Each motor of a toy quadcopter stands upright in a socket that grips it only lightly. Something must keep it down, and be quick to remove for repairs.

- Datum: propeller axis, x outward along the arm, z from the floor (mm). Motor: 8.5 across, axis x = -9.93, top z = 37.5, up to 75 °C.
- The socket ends in a face at z = 34, 10.3 across. A boss at x = -23, 3.3 across and also to z = 34, takes a 1.4 x 5 screw.
- The propeller guard's collar, 10.4 across, ends at z = 37.4 on the propeller axis and must be kept down too. People lift the aircraft, 1.2 N, by the guard, sometimes at one corner.
- The propeller's stem, 6.2 across, turns above the collar; blades pass from z = 43.5 up.
- Two 0.7 mm leads leave the motor's top at x = -12 and go down at x = -16.5.
- 400,000 needed yearly.

The hot motor touches this piece, so it is nylon (PA6), injection moulded. A cup grips the can's upper end, and its 1.1 mm roof lies on the can.

One screw holds it, through an ear 2 mm thick, which leaves 3 mm of thread in the boss. A lip reaches over the guard's collar, cut back to a radius of 3.9 mm so that it clears the turning stem. If the whole aircraft hangs from one lip, the cap levers about the boss's outer edge and the screw pulls 1.2 × 20.2 / 1.65 = 15 N. Over π × 1.4 × 3 = 13 mm² of thread that is about 1 MPa.

A slot 2 mm wide lets the leads out and down, between two cheeks that shield them. Vents in both shoulders let heat escape. Toward the collar the cup is open, since there is only 0.5 mm between can and collar. Two pointed lugs rise to z = 40, still 3.5 mm below the blades.

CAD program (build123d, mm):

```python
"""Motor cap."""

import math
from build123d import *

COVER_WALL = 1.1
DRAFT, LEAST_DRAFT = 1.0, 0.6
LEAD_IN = 0.3
MOTOR_GRIP = 0.02
CLEAR_D = 1.7
BOOM_BORE = 2
MODULE, PINION_TEETH, GEAR_TEETH = 0.3, 10, 56
MOTOR_X = -(MODULE * (PINION_TEETH + GEAR_TEETH) / 2 + 0.03)
MOTOR_D = 8.5
MOTOR_L = 20
MOTOR_Z = 17.5
MOTOR_TOP = MOTOR_Z + MOTOR_L
CAP_Z = 34
COLLAR_WAY = 4
CAP_SCREW_X = -23
CAP_D, CAP_TOP, CAP_EAR_W, CAP_EAR_TOP = 10.6, MOTOR_TOP + COVER_WALL, 4.6, 36
CAP_LIP_W, CAP_LIP_R, CAP_SLOT_X = 5, 3.9, (-19, -10.5)
CAP_VENT_X, CAP_VENT_Y, CAP_VENT_Z = (-11, -8), 2.6, 35.2  # the can shows through both shoulders
CAP_LUG_X, CAP_LUG_Y, CAP_LUG_TOP = -12.5, (3.3, 5.2), 40


def tan(degrees):
    return math.tan(math.radians(degrees))


def inset(corners, by):
    """An anticlockwise outline with each side moved inward."""
    moved = []
    for before, here, after in zip([corners[-1], *corners], corners, [*corners[1:], corners[0]]):
        a, b = [Vector(p[1] - q[1], q[0] - p[0]).normalized() for p, q in ((before, here), (here, after))]
        point = Vector(here) + (a + b) * (by / (1 + a.dot(b)))
        moved.append((point.X, point.Y))
    return moved


def skin(sections, ruled=True):
    """A loft through closed outlines in space."""
    return Solid.make_loft([Wire.make_polygon(corners) for corners in sections], ruled)


def block(foot, z0, top, z1):
    """A drafted block from one outline in plan to another."""
    return skin([[(x, y, z) for x, y in outline] for outline, z in ((foot, z0), (top, z1))])


def slab(x0, x1, y0, y1, z0, z1, draft=DRAFT):
    """An oblong that tapers from z0 toward z1."""
    outline = [(x0, y0), (x1, y0), (x1, y1), (x0, y1)]
    return block(outline, z0, inset(outline, abs(z1 - z0) * tan(draft)), z1)


def post(d, z0, z1, draft=DRAFT):
    """A round boss or pin, d across at z0, that tapers toward z1."""
    way = 1 if z1 > z0 else -1
    return Solid.make_cone(d / 2, d / 2 - abs(z1 - z0) * tan(draft), abs(z1 - z0), Plane((0, 0, z0), z_dir=(0, 0, way)))


def cap_vents():
    return [slab(*CAP_VENT_X, *ys, CAP_VENT_Z, CAP_TOP, -3 * DRAFT) for ys in ((CAP_VENT_Y, CAP_D), (-CAP_D, -CAP_VENT_Y))]


cheek = [(CAP_SLOT_X[0] - 1.8, CAP_EAR_TOP, 0), (MOTOR_X, CAP_EAR_TOP, 0), (MOTOR_X, CAP_TOP, 0.1), (MOTOR_X - CAP_D / 2 - 1, CAP_TOP, 0.1)]
with BuildPart() as cap:
    with Locations((MOTOR_X, 0)):
        add(post(CAP_D, CAP_Z, CAP_TOP, LEAST_DRAFT))
    fillet(cap.edges().group_by(Axis.Z)[-1], 0.6)
    # ear for the screw, and two cheeks that shield the leads
    with BuildSketch(Plane.XY.offset(CAP_Z)):
        with Locations(((CAP_SCREW_X + MOTOR_X) / 2, 0)):
            SlotCenterToCenter(MOTOR_X - CAP_SCREW_X, CAP_EAR_W)
    extrude(amount=CAP_EAR_TOP - CAP_Z)
    add(skin([[(x, side * (CAP_EAR_W / 2 - lean), z) for x, z, lean in cheek] for side in (-1, 1)]))
    # a pointed lug on each side
    for side in (-1, 1):
        lug = [(CAP_LUG_Y[0], CAP_Z), (CAP_LUG_Y[1], CAP_Z), (CAP_LUG_Y[1] - 0.1, CAP_LUG_TOP), (CAP_LUG_Y[1] - 0.8, CAP_LUG_TOP), (CAP_LUG_Y[0], CAP_TOP - 0.6)]
        add(skin([[(CAP_LUG_X + face * (COVER_WALL / 2 - (z - CAP_Z) * tan(DRAFT)), side * y, z) for y, z in lug] for face in (-1, 1)]))
    # the lip keeps the guard's collar down
    with BuildSketch(Plane.XY.offset(MOTOR_TOP)):
        with Locations((MOTOR_X, 0)):
            Rectangle(-MOTOR_X - 3.5, CAP_LIP_W, align=(Align.MIN, Align.CENTER))
        Circle(CAP_LIP_R, mode=Mode.SUBTRACT)
    extrude(amount=COVER_WALL)
    with Locations((MOTOR_X, 0)):
        add(post(MOTOR_D - MOTOR_GRIP, MOTOR_TOP, CAP_Z, -LEAST_DRAFT), mode=Mode.SUBTRACT)
        add(post(MOTOR_D + 0.5, CAP_Z, CAP_Z + LEAD_IN, 35), mode=Mode.SUBTRACT)
    add(slab(*CAP_SLOT_X, -BOOM_BORE / 2, BOOM_BORE / 2, CAP_Z, CAP_TOP, -DRAFT), mode=Mode.SUBTRACT)
    add(slab(MOTOR_X, 0, -COLLAR_WAY / 2, COLLAR_WAY / 2, MOTOR_TOP, CAP_Z, -DRAFT), mode=Mode.SUBTRACT)
    add(cap_vents(), mode=Mode.SUBTRACT)
    with Locations((CAP_SCREW_X, 0, CAP_EAR_TOP)):
        Hole(CLEAR_D / 2, CAP_EAR_TOP - CAP_Z)

result = cap.part
```
